We need the top half of a small robot's sealed housing. Origin midway between the four axles, x forward, y left, z up, mm.
- Lower half: joint at z 17, tongue 1.3 wide, 0.8 high, squeezing a 2 mm sponge cord; 16 M4 screws round the rim, two at (−12, ±16, 25), all inside the cord, each with a bonded seal 7.2 × 1 under its head.
- Cooling panel: 66×92, centre x 68, underside z 34.5, M3 at ±26, ±39 from its centre; a 34×58 block hangs below. It seals on a 1.5 mm foam gasket, squeezed to 1.
- Switch: M12 at (−46, −83, 35).
- Radio: bracket on M4 at (57, −57) and (75, −57), z 37. Case underside z 37, x 13 to 119, y −71 to −100; landing load 1,100 N.
- Battery bay: open above, 78 wide, behind x −25. Latch hangers: M4 at (−56, ±48, 37). The latch turns about x −56, z 20 and opens by 100°; shut, its 4 mm bar rests with its centre at x −31.9, z 29.7.
- Nose bumper and handle: the hull's ends are flat for them at x 146.5 and x −146.
- Slotted parts to hold down: lamp boards (137, ±58), tops z 16; cameras (132, 0) and (−129, −70), tops z 3.

Rain, mud, IP65. Yearly: 120.

The lid shares the landing with the lower half, so it is injection moulded in PA6-GF30 with 3 mm walls. Everything on it faces up or down, so a plain two-part mould without slides makes it.

The groove is 1.9 mm wide and 2.1 deep: narrower than the cord, so it grips it while the lid is turned over, and wide enough for the tongue to enter and line up the walls. Screw heads sit in wells on 4 mm of plastic.

The radio's 1,100 N must not go through its bracket. Two ribs, each 3 x 24 mm at the tip, stand under it on the deck: 1,100 / 144 = 8 MPa. Bracket and hangers get low plinths with M4 inserts below.

The bay's front corners have a radius of 6 mm, because a landing on the back pulls at the roots of the two pods there. Prongs reach down from the roof to hold the lamp boards and end cameras, which saves their screws.

CAD program (build123d, mm):

```python
"""Upper hull."""

import functools
import math
from build123d import *

SIDES = (1, -1)  # left, right
CLEAR = {2: 2.4, 2.5: 2.9, 3: 3.4, 4: 4.5, 5: 5.5}  # clearance holes, ISO 273
HULL_ROWS = [
    (-149, 80, 50, 4), (-148, 84, 50, 12), (-144.5, 90, 51, 21.5), (-136, 96, 52, 29.5), (-122, 101, 53, 34),
    (-100, 103, 54, 36.5), (-70, 103, 55, 37), (-42, 102, 57, 37), (-28, 98, 59, 37), (-10, 87, 62, 37), (3, 86, 65, 37),
    (13, 88, 70, 37), (31, 104, 82, 37), (46, 105, 85, 37), (70, 105, 83, 37), (98, 104, 80, 36.5), (118, 103, 77, 34),
    (134, 98, 76, 29.5), (146, 90, 75, 22), (152, 82, 74, 12), (154, 78, 73, 4),
]
WALL = 3
CROWN, SHOULDER_FALL = 400, 0.007  # the deck falls by (y / CROWN)^2 of its height, a shoulder by this share a mm
SPLIT_Z = 17  # joint of the hull halves, above the axles' seals and the windows
DRAFT = 1 / 100
DRAFT_ANGLE = math.degrees(math.atan(DRAFT))
BAY_X, BAY_Y, BAY_EDGE_R = -25, 39, 2.5  # front wall and half width of the open bay between the pods
BAY_CORNER_R = 6  # in the upper half, where a landing on the back pulls at the pods' roots
BAND_X, BAND_DEPTH = 26, 1.5  # sunk band across the waist
SEAM_W, SEAM_DEPTH = 1.6, 0.6  # seams between the fore deck and its shoulders
TAIL_CORNER = (80.5, 26.5)
CORD_PATH = [(144.3, 83.5), (138.2, 91), (127.5, 97.1), (119, 99.6), (80, 101.8), (32, 101.5), (18, 87.3), (9, 83), (-12.5, 83.5), (-27.5, 94.2),
             (-41, 98.4), (-70, 99.5), (-108, 99), (-126.5, 95.9), (-137, 89.5), (-141.6, 79), (-141.6, 42.5), (-22.7, 41.3)]
GROOVE_FILLET = 0.7
HULL_CORD = (2, 1.9, 2.1)
CORD_BEND = 4
RIM_LAND = {1: 2, -1: 0.8}  # of the upper and the lower rim, inside the cord's centre line; outside it both have 2.2 or more
RIM_SCREWS = [(x, s * y, s * way) for x, y, way in
              [(140, 35, 0), (140, 77, 0), (71, 97.5, 90), (22.8, 86.2, 140), (-24.2, 86.7, 56), (-66, 95.2, 90), (-122.2, 92.4, 99), (-129.5, 46.6, -90)] for s in SIDES]
ROOF_SCREWS = [(-12, s * 16, SPLIT_Z + 8) for s in SIDES]
HULL_SCREWS = [(x, y, SPLIT_Z) for x, y, _ in RIM_SCREWS] + ROOF_SCREWS
SCREW_SEAT = 4
SCREW_WELL_D = 8
NOSE_RECESSES = [(0, 62), (58, 24), (-58, 24)]
RECESS_X = 146.5
TAIL_X, TAIL_Y = -146, 70  # seat of the rear window, in the right pod
SWITCH_AT = (-46, -83, 35)
SWITCH_PANEL = 4
PANEL_X = 68
PANEL_L = 66
PANEL_W = 92
PANEL_R = 10
PANEL_Z = 34.5
PANEL_HOLES = [(u * 26, v * 39) for u in SIDES for v in SIDES]
HATCH = (44, 66)
LEDGE_Z, CEILING_Z = 31, 32.2  # undersides of the panel's ledge and of the sunk band
GASKET_GAP = 1
HUB_Y = 105
LATCH_X = -56
LATCH_Z = 20
CAM_T = 3
CAM_Y = 34
LEVER_L = 26
LEVER_ANGLE = 22
LEVER_W = 8
LATCH_SWING = 100
HANGER_L = 12
HANGER_Z = 37
HANGER_HOLE = 11
BAR_D = 4
BAR_AT = (LEVER_L * math.cos(math.radians(LEVER_ANGLE)), LEVER_L * math.sin(math.radians(LEVER_ANGLE)))
BOARD_T = 1.6
LAMP_X, LAMP_SIZE = 138, (27, 32)  # the board is the LEDs' heat sink
CAMERA_EAR = 12
CAMERA_EAR_W = 6
CAMERA_EAR_T = 2
FRONT_CAMERA_X = 133
REAR_CAMERA_X = -130
SLOT_PLAY = 0.1
RADIO_AT = (66, -71, 66)
RADIO_H = 58
CASE_T = 26
BRACKET_L = 56
BRACKET_FOOT = 20
BRACKET_Z = 37
FOOT_HOLES = [(-9, 14), (9, 14)]
RADIO_RESTS, REST_SIZE = (-26, 26), (3, 24)  # ribs on the deck, which carry the radio in a landing


def rod(d, start, way, length):
    """A round boss or bore."""
    return Solid.make_cylinder(d / 2, length, Plane(start, z_dir=way))


def block(xs, ys, zs):
    """A wall, rib or pocket between two values on each axis."""
    return Solid.make_box(*(abs(b - a) for a, b in (xs, ys, zs)), Plane((min(xs), min(ys), min(zs))))


def polar(radius, degrees):
    return Vector(radius, 0).rotate(Axis.Z, degrees)


UP = (0, 0, 1)
DOWN = (0, 0, -1)
FORE = (1, 0, 0)
LEFT = (0, 1, 0)
ON_BASE = (Align.CENTER, Align.CENTER, Align.MIN)
FAR, HULL_DEPTH = 200, 60  # clear of the hull in every direction, and through one half of it


def post(d, tip, way=DOWN, length=HULL_DEPTH):
    """A round boss or core pin that grows from its tip by the draft."""
    return Solid.make_cone(d / 2, d / 2 + DRAFT * length, length, Plane(tip, z_dir=way))


def rib(tip, length, width, way=DOWN):
    """A rib or core that grows by the draft from the middle of its tip."""
    across, grow = Vector(LEFT if way[0] else FORE), DRAFT * HULL_DEPTH
    side = across.cross(Vector(way))
    corner = Plane(Vector(tip) - across * length / 2 - side * width / 2, x_dir=across, z_dir=side)
    return Solid.make_wedge(length, HULL_DEPTH, width, -grow, -grow, length + grow, width + grow, corner)


def hull_stations(count=57):
    """HULL_ROWS at even steps, on curves that never overshoot them."""
    rows = HULL_ROWS
    steps = [math.hypot(b[0] - a[0], b[3] - a[3]) for a, b in zip(rows, rows[1:])]
    rates = [[(v - u) / h for u, v in zip(a, b)] for a, b, h in zip(rows, rows[1:], steps)]
    slopes = [rates[0], *([2 * p * q / (p + q) if p * q > 0 else 0 for p, q in zip(a, b)] for a, b in zip(rates, rates[1:])), rates[-1]]
    stations = []
    for i in range(count):
        s, k = i * sum(steps) / (count - 1), 0
        while k < len(steps) - 1 and s > steps[k]:
            s, k = s - steps[k], k + 1
        t, h = s / steps[k], steps[k]
        stations.append([(1 + 2 * t) * (1 - t) ** 2 * a + t * (1 - t) ** 2 * h * p + t * t * (3 - 2 * t) * b + t * t * (t - 1) * h * q
                         for a, b, p, q in zip(rows[k], rows[k + 1], slopes[k], slopes[k + 1])])
    return stations


def hull_section(x, width, crease, height):
    """Crowned deck and belly, which break at the creases into full shoulders."""
    edge, run = height * (1 - (crease / CROWN) ** 2), width - crease
    shoulder = [(crease, edge), (crease + 0.9 * run, edge * (1 - SHOULDER_FALL * min(run, 24))), (width, 0.85 * edge), (width, 0)]
    crowns = [Edge.make_bezier((x, -crease, v * edge), (x, 0, v * (2 * height - edge)), (x, crease, v * edge)) for v in SIDES]
    return Wire(crowns + [Edge.make_bezier(*[(x, u * y, v * z) for y, z in shoulder]) for u in SIDES for v in SIDES])


@functools.cache
def hull_loft(wall=0):
    """The hull's outer body, or with a wall the room inside it."""
    rows, sections = hull_stations(), []
    for k, (x, width, crease, height) in enumerate(rows):
        dx, dw, _, dh = (b - a for a, b in zip(rows[max(k - 1, 0)], rows[min(k + 1, len(rows) - 1)]))
        step = math.hypot(dx, dh)
        sections.append(hull_section(x + wall * dh / step, width - wall * math.hypot(1, dw / step), crease - wall, height - wall * dx / step))
    return Solid.make_loft(sections)


def hull_skin(way):
    """The outer body of one half (1 upper, -1 lower). The bay opens toward the tail, and in the upper half upward too."""
    def bay_plan(z):
        lean = DRAFT * (z - SPLIT_Z) * (way > 0)
        left = [(BAY_X + lean, BAY_Y + lean), (BAY_X + lean - FAR, BAY_Y + lean + DRAFT * FAR)]
        plan = Face(Wire.make_polygon([(x, s * y, z) for s in SIDES for x, y in left[::s]]))
        if way > 0:
            plan = plan.fillet_2d(BAY_CORNER_R, plan.vertices().group_by(Axis.X)[-1])
        return plan.outer_wire()

    with BuildPart() as skin:
        add(hull_loft())
        with BuildSketch():  # flat seats for bumper and handle
            left = [(RECESS_X, FAR), Vector(TAIL_X, TAIL_CORNER[0]) + polar(HULL_DEPTH, 90 - TAIL_CORNER[1]), (TAIL_X, TAIL_CORNER[0])]
            Polygon(*[(x, s * y) for s in SIDES for x, y, *_ in left[::s]], align=None)
        extrude(amount=HULL_DEPTH, both=True, mode=Mode.INTERSECT)
        add(Solid.make_loft([bay_plan(-HULL_DEPTH), bay_plan(HULL_DEPTH)], ruled=True), mode=Mode.SUBTRACT)
        fillet([e for e in skin.edges() if abs(abs(e.center().Y) - BAY_Y) < 2 and e.length > 100], BAY_EDGE_R)
        split(bisect_by=Plane.XY.offset(SPLIT_Z), keep=Keep.TOP if way > 0 else Keep.BOTTOM)
    return skin.part


def cord_face(grow=0):
    """The area inside the sealing cord's centre line, grown all round."""
    with BuildSketch() as area:
        Polygon(*CORD_PATH, *[(x, -y) for x, y in reversed(CORD_PATH)], align=None)
        fillet(area.vertices(), CORD_BEND)
        if grow:
            offset(amount=grow)
    return area.face().moved(Location((0, 0, SPLIT_Z)))


def cord_band(area, width, height):
    """A tongue or groove along the edge of area."""
    with BuildPart() as band:
        extrude(area(width / 2) - area(-width / 2), height, dir=UP)
    return band.solid()


def hull_room(way):
    """The room in one half: drafted walls from the rim to the floor or the deck."""
    with BuildPart() as reach:
        add(hull_loft(WALL))
        if way < 0:
            add(block((-FAR, FAR), (-FAR, FAR), (-5, FAR)))
    with BuildPart() as room:
        extrude(cord_face(-RIM_LAND[way]), HULL_DEPTH, taper=DRAFT_ANGLE)
        if way < 0:
            mirror(about=Plane.XY.offset(SPLIT_Z), mode=Mode.REPLACE)
        add(reach.part, mode=Mode.INTERSECT)
    return room.part


SLOTTED = [*[(x, y, CAMERA_EAR_T, 2 * CAMERA_EAR + CAMERA_EAR_W, CAMERA_EAR_W)
             for x, y in ((FRONT_CAMERA_X - CAMERA_EAR_T / 2, 0), (REAR_CAMERA_X + CAMERA_EAR_T / 2, -TAIL_Y))],
           *[(LAMP_X - BOARD_T / 2, y, BOARD_T, *LAMP_SIZE) for y, _ in NOSE_RECESSES[1:]]]
PRONGS = [((x, y + s * (width / 2 - 3), height / 2 + SLOT_PLAY), 5, 2.5) for x, y, _, width, height in SLOTTED for s in SIDES]
PANEL_FEET = [(PANEL_X + u, v, PANEL_Z) for u, v in PANEL_HOLES]
BRACKET_FEET = [(RADIO_AT[0] + u, RADIO_AT[1] + v, BRACKET_Z) for u, v in FOOT_HOLES]
HANGER_FEET = [(LATCH_X, s * (CAM_Y + CAM_T + HANGER_HOLE), HANGER_Z) for s in SIDES]


@functools.cache
def upper_body():
    """The upper half as the cavity shapes it."""
    deck, joint = max(row[3] for row in HULL_ROWS), Plane.XY.offset(SPLIT_Z)
    stop = polar(9, LEVER_ANGLE + LATCH_SWING) + polar(LEVER_W / 2 + 2, LEVER_ANGLE + LATCH_SWING + 90)
    with BuildPart() as body:
        add(hull_skin(1))
        # sunk band across the waist
        with BuildSketch(Plane.YZ.offset(BAY_X - 1)):
            with BuildLine():
                edge = deck * (1 - (HUB_Y / CROWN) ** 2) - BAND_DEPTH
                ThreePointArc((-HUB_Y, edge), (0, deck - BAND_DEPTH), (HUB_Y, edge))
                Polyline((HUB_Y, edge), (HUB_Y, 2 * deck), (-HUB_Y, 2 * deck), (-HUB_Y, edge))
            make_face()
        extrude(amount=BAND_X - BAY_X + 1, mode=Mode.SUBTRACT)
        # plinths of the switch, the radio bracket and the latch's hangers
        with Locations(Vector(SWITCH_AT) - (0, 0, 10)):
            Cone(14.5, 11.5, 10, align=ON_BASE)
        with BuildSketch(Plane.XY.offset(BRACKET_Z)):
            with Locations((RADIO_AT[0], RADIO_AT[1] + BRACKET_FOOT / 2 + 1)):
                RectangleRounded(BRACKET_L + 2, BRACKET_FOOT, 3)
        with BuildSketch(*[Plane(foot) for foot in HANGER_FEET]):
            RectangleRounded(HANGER_L + 2, 12, 2)
        extrude(amount=-2.5)
        # seat of the deck panel
        with BuildSketch(Plane((PANEL_X, 0, PANEL_Z - GASKET_GAP))):
            RectangleRounded(PANEL_L + 0.6, PANEL_W + 0.6, PANEL_R + 0.3)
        extrude(amount=5, taper=-1, mode=Mode.SUBTRACT)
        with BuildSketch(Plane((PANEL_X, 0, LEDGE_Z))):
            RectangleRounded(*HATCH, 6)
        extrude(amount=5, taper=-1, mode=Mode.SUBTRACT)
        add([rod(6, foot, DOWN, 2) for foot in PANEL_FEET])  # they limit the gasket's squeeze
        # guides of the hangers, stops of the open latch and rest of the shut one
        add([rib((LATCH_X + u * (HANGER_L / 2 + 1.5), s * BAY_Y, HANGER_Z - 5), 2.5, 3.2).split(joint, Keep.TOP) for u in SIDES for s in SIDES])
        rise = LATCH_Z + stop.Y - SPLIT_Z
        for s in SIDES:
            with BuildSketch(Plane.XZ.offset(-s * CAM_Y)):
                with Locations(Vector(LATCH_X, LATCH_Z) + stop):
                    Circle(2)
                    Trapezoid(4 + 2 * DRAFT * rise, rise, 90 - DRAFT_ANGLE, align=(Align.CENTER, Align.MAX))
            extrude(amount=s * (CAM_Y - BAY_Y - 1))
        add(rib((LATCH_X + stop.X, 0, SPLIT_Z), 8, 2 * CAM_Y, UP), mode=Mode.SUBTRACT)
        add(rib((BAY_X, 0, LATCH_Z + BAR_AT[1] - BAR_D / 2), 2 * (BAY_X - LATCH_X - BAR_AT[0]) + 3, 3).split(joint, Keep.TOP))
        holes = [
            *[rod(CLEAR[4], foot, UP, SCREW_SEAT) for foot in HULL_SCREWS], *[post(SCREW_WELL_D, (x, y, z + SCREW_SEAT), UP) for x, y, z in HULL_SCREWS],
            rod(12.3, SWITCH_AT, DOWN, SWITCH_PANEL),
            *[rod(4, foot, DOWN, 5) for foot in PANEL_FEET], *[rod(5, foot, DOWN, 7.2) for foot in BRACKET_FEET + HANGER_FEET],  # for heat-set inserts
        ]
        add(holes, mode=Mode.SUBTRACT)
        add([rib(*prong, UP).split(joint, Keep.BOTTOM) for prong in PRONGS])
        # seams along the creases
        crease = [(x, y, height * (1 - (y / CROWN) ** 2)) for x, _, y, height in hull_stations() if BAND_X - 7 < x < RECESS_X + 4]
        vee = [(0, -SEAM_DEPTH), (SEAM_W, SEAM_DEPTH), (-SEAM_W, SEAM_DEPTH)]
        add([Solid.make_loft([Wire.make_polygon([(x, s * y + u, z + v) for u, v in vee]) for x, y, z in crease]) for s in SIDES], mode=Mode.SUBTRACT)
        # rests of the radio
        add([rib((RADIO_AT[0] + u, RADIO_AT[1] - CASE_T / 2, RADIO_AT[2] - RADIO_H / 2), *REST_SIZE).split(joint, Keep.TOP) for u in RADIO_RESTS])
    return body.part


@functools.cache
def upper_core():
    """The upper half's room less all that hangs in it, and the cord's groove"""
    with BuildPart() as core:
        add(hull_room(1))
        hanging = [
            block((BAY_X, BAND_X + 2), (-FAR, FAR), (CEILING_Z, FAR)),  # under the sunk band
            rib((PANEL_X, 0, LEDGE_Z), PANEL_L + 5, PANEL_W + 5, UP),  # ledge of the panel
            *[post(SCREW_WELL_D + 3.2, foot, UP) for foot in HULL_SCREWS],
            *[post(8, (x, y, z - 6.5), UP) for x, y, z in PANEL_FEET], *[post(11, (x, y, z - 9), UP) for x, y, z in BRACKET_FEET + HANGER_FEET],
            *[rib(*prong, UP) for prong in PRONGS],
            post(24, Vector(SWITCH_AT) - (0, 0, SWITCH_PANEL), UP),
        ]
        add(hanging, mode=Mode.SUBTRACT)
        add(post(21, Vector(SWITCH_AT) - (0, 0, SWITCH_PANEL), DOWN, 9))
    with BuildPart() as groove:
        add(cord_band(cord_face, *HULL_CORD[1:]))
        fillet(groove.edges().group_by(Axis.Z)[-1], GROOVE_FILLET)
    return [core.solids().sort_by(SortBy.VOLUME)[-1], groove.solid()]


body, core = upper_body(), upper_core()
with BuildPart() as hull:
    add(body)
    add(core, mode=Mode.SUBTRACT)

result = hull.part
```
